Three identical bars, 120° apart, join two bulkhead rings inside a glider's hull tube. The rings' facing sides are 417.9 mm apart. From the hull's axis, a rolling battery pack sweeps out to 90.5 mm and the tube's bore begins at 101 mm. Each ring offers two M3 countersunk screws per bar, 9.5 mm either side of the bar's middle, on a line 95.2 mm from the hull's axis; they reach 6.5 mm into the bar at one ring and 10.5 at the other. Bolts that close the hull pull each bar with about 830 N, and the roll drive can twist one ring against the other with 10 N m. Three 3 mm cables must run the length of the top bar, clear of the pack, then drop inward over the last 15 mm to a notch in the second ring. It is dry in there. Forty gliders a year take 120 bars.

Only 10.5 mm of radial room is left between pack and tube, so a flat bar suits better than a round rod: 25.4 × 6.35 mm, in 6061-T6. With its inner face at 92 mm it clears the pack by 1.5 mm, and its outer corners clear the tube by 1.8.

A groove 10 mm wide and 3.5 deep in the outer face takes the three cables, with 2.85 mm of metal between them and the pack. At one end an 18 mm long fork opens the groove right through, so the cables can drop inward. All three bars get groove and fork, which keeps one part instead of two.

The weakest section is the fork at the screw holes, about 84 mm², where 830 N gives 10 MPa. The M3 screws work harder: pull and twist together come to about 800 N each, or 160 MPa. Their threads are tapped 12 mm deep at mid-thickness.

The part in FreeCAD (millimetres):

```python
"""Front bar. From the retaining ring at x = 0 to the rib ring, where the cables drop inward; its inner face, 92 from the hull's axis, is z = 0. The harness leaves the groove through the fork."""

import FreeCAD as App
import Part
from FreeCAD import Vector

PLATE_6 = 6.35
PLATE_10 = 9.53
PITCH = {2: 0.4, 2.5: 0.45, 3: 0.5, 4: 0.7, 5: 0.8, 6: 1, 8: 1.25}  # ISO coarse threads
FRONT_SEAM_X = 805
TUBE_L = 496  # the hull tube's length, the longest that the lathe takes
FRONT_JOINT_X = FRONT_SEAM_X - TUBE_L
SPIGOT_L = 30
PILOT_L = 4
SHRINK_GAP = 3  # room ahead of the retaining ring, as the hull shortens by 0.6 at depth
RETAINER_X = FRONT_JOINT_X + SPIGOT_L + SHRINK_GAP  # front face of the retaining ring
RIB_X = FRONT_SEAM_X - SPIGOT_L + PILOT_L  # aft face of the rib ring
BAR_W = 25.4
BAR_SCREW_Y = 9.5
BAR_TAP = 12
BAR_L, DUCT_W, DUCT_H, FORK_L = RIB_X - RETAINER_X - 2 * PLATE_10, 10, 3.5, 18  # the upper one's groove is the front harness's duct


def tapped(m, depth, point, normal):
    """A blind thread, and the tap drill's hole under it."""
    inward = normal * -1
    thread = Part.makeCylinder(m / 2, depth, point, inward)
    drill = Part.makeCylinder((m - PITCH[m]) / 2, depth + 2 * PITCH[m], point, inward)
    return thread.fuse(drill)


bar = Part.makeBox(BAR_L, BAR_W, PLATE_6, Vector(0, -BAR_W / 2, 0))
bar = bar.cut(Part.makeBox(BAR_L, DUCT_W, DUCT_H, Vector(0, -DUCT_W / 2, PLATE_6 - DUCT_H)))

r = DUCT_W / 2
arc_x = BAR_L - FORK_L + r
end_x = BAR_L + r
fork = Part.Wire([
    Part.LineSegment(Vector(end_x, r, 0), Vector(arc_x, r, 0)).toShape(),
    Part.Arc(Vector(arc_x, r, 0), Vector(BAR_L - FORK_L, 0, 0), Vector(arc_x, -r, 0)).toShape(),
    Part.LineSegment(Vector(arc_x, -r, 0), Vector(end_x, -r, 0)).toShape(),
    Part.LineSegment(Vector(end_x, -r, 0), Vector(end_x, r, 0)).toShape(),
])
bar = bar.cut(Part.Face(fork).extrude(Vector(0, 0, PLATE_6)))

for x, way in ((0, -1), (BAR_L, 1)):
    for side in (-1, 1):
        bar = bar.cut(tapped(3, BAR_TAP, Vector(x, side * BAR_SCREW_Y, PLATE_6 / 2), Vector(way, 0, 0)))

result = bar.removeSplitter()
Part.show(result)
```
